- Foot of a sensor mast on top of a driverless truck's arch.
- Datum: middle of the arch's flat top; x across, y rearward, z up.
- The arch's top is 102 mm deep, y −51 to 51, and boxed 30 mm deep.
- Two M8 bolts go down into it at x ±100, y −22.
- The mast is a 50 × 30 mm tube centred at x 0, y −12. Two upright straps, 24 mm wide and 4 thick, hold it before and behind, and are joined to this piece for good.
- The mast's 6 mm cable comes up through the arch inside the tube. The arch's slot for it is 40 × 18 mm, centred at x −2, y −12.
- The arch's front face has three 11 mm holes, at x −38, 0 and 38, z −19.
- Load: about 3 kg, centred some 250 mm up, with emergency stops of about 1 m/s² with a full load and 3 m/s² empty, and floor bumps. The laser on top needs a steady aim.
- Indoors; 150 a year.

Strength is no issue: 3 kg × 3 m/s² × 0.25 m, in an empty truck's stop, is under 3 N m. What counts is that the foot doesn't flex between bolts 200 mm apart, since any tilt moves the laser's aim.

So the plate is 240 mm wide, covers the arch's whole depth, and has its front edge turned down to 34 mm overall. That flange makes an angle section of 4 mm sheet, far stiffer than a flat plate. It stands 4 mm ahead of the arch: the bend's inside radius is 4 mm, and the flat part begins just at the arch's edge, so the plate lies down fully.

S355 is cut by laser and bent once. The bolts have 9 mm holes. A 40 × 18 mm slot under the tube passes the cable. Three 11 mm holes sit in the flange, in line with those in the arch's front face.

The model, in FreeCAD:

```python
"""Saddle, drawn in the truck's coordinates: the brief's datum lies at x 0, y 307, z 1327."""

import FreeCAD as App
import Part
from FreeCAD import Vector
import math

CLEAR = {3: 3.4, 4: 4.5, 5: 5.5, 6: 6.6, 8: 9, 10: 11, 12: 13.5, 16: 17.5}
ARCH_Y = (256, 358)
ARCH_TOP = 1327
ARCH_BOX = 30
SADDLE_HALF, SADDLE_T, SADDLE_BOLTS = 120, 4, [(100, 285), (-100, 285)]
POST_Y = 295
POST_Z = ARCH_TOP + SADDLE_T
MAST_CABLE_X = -12


def bent(x, thickness, y0, y1, z0, z1, radius):
    """The section of a bent sheet, square to x. y0 and z1 are its outer faces, radius is inside the bend."""
    outer = radius + thickness
    cy, cz = y0 + outer, z1 - outer
    diagonal = math.sqrt(0.5)

    def bend(r):
        return Part.Arc(Vector(x, cy, cz + r),
                        Vector(x, cy - r * diagonal, cz + r * diagonal),
                        Vector(x, cy - r, cz)).toShape()

    return Part.Face(Part.Wire([
        Part.makeLine(Vector(x, y1, z1), Vector(x, cy, z1)),
        bend(outer),
        Part.makeLine(Vector(x, y0, cz), Vector(x, y0, z0)),
        Part.makeLine(Vector(x, y0, z0), Vector(x, y0 + thickness, z0)),
        Part.makeLine(Vector(x, y0 + thickness, z0), Vector(x, y0 + thickness, cz)),
        bend(radius),
        Part.makeLine(Vector(x, cy, z1 - thickness), Vector(x, y1, z1 - thickness)),
        Part.makeLine(Vector(x, y1, z1 - thickness), Vector(x, y1, z1)),
    ]))


def slot(centre, length, width, z):
    """A slot along x, its centre at (x, y)."""
    x, y = centre
    r = width / 2
    a = length / 2 - r
    return Part.Face(Part.Wire([
        Part.makeLine(Vector(x - a, y - r, z), Vector(x + a, y - r, z)),
        Part.Arc(Vector(x + a, y - r, z), Vector(x + a + r, y, z), Vector(x + a, y + r, z)).toShape(),
        Part.makeLine(Vector(x + a, y + r, z), Vector(x - a, y + r, z)),
        Part.Arc(Vector(x - a, y + r, z), Vector(x - a - r, y, z), Vector(x - a, y - r, z)).toShape(),
    ]))


LINER_Z = ARCH_TOP - ARCH_BOX
SADDLE_HOLES = [(x, ARCH_TOP - 19) for x in (-38, 0, 38)]

section = bent(-SADDLE_HALF, SADDLE_T, ARCH_Y[0] - 2 * SADDLE_T, ARCH_Y[1], LINER_Z, POST_Z, SADDLE_T)
saddle = section.extrude(Vector(2 * SADDLE_HALF, 0, 0))

cuts = [Part.makeCylinder(11 / 2, 200, Vector(x, 200, z), Vector(0, 1, 0)) for x, z in SADDLE_HOLES]
cuts += [Part.makeCylinder(CLEAR[8] / 2, 100, Vector(x, y, LINER_Z - 10)) for x, y in SADDLE_BOLTS]
cuts.append(slot((MAST_CABLE_X + 10, POST_Y), 40, 18, LINER_Z - 10).extrude(Vector(0, 0, 100)))

result = saddle.cut(cuts).removeSplitter()
Part.show(result)
```
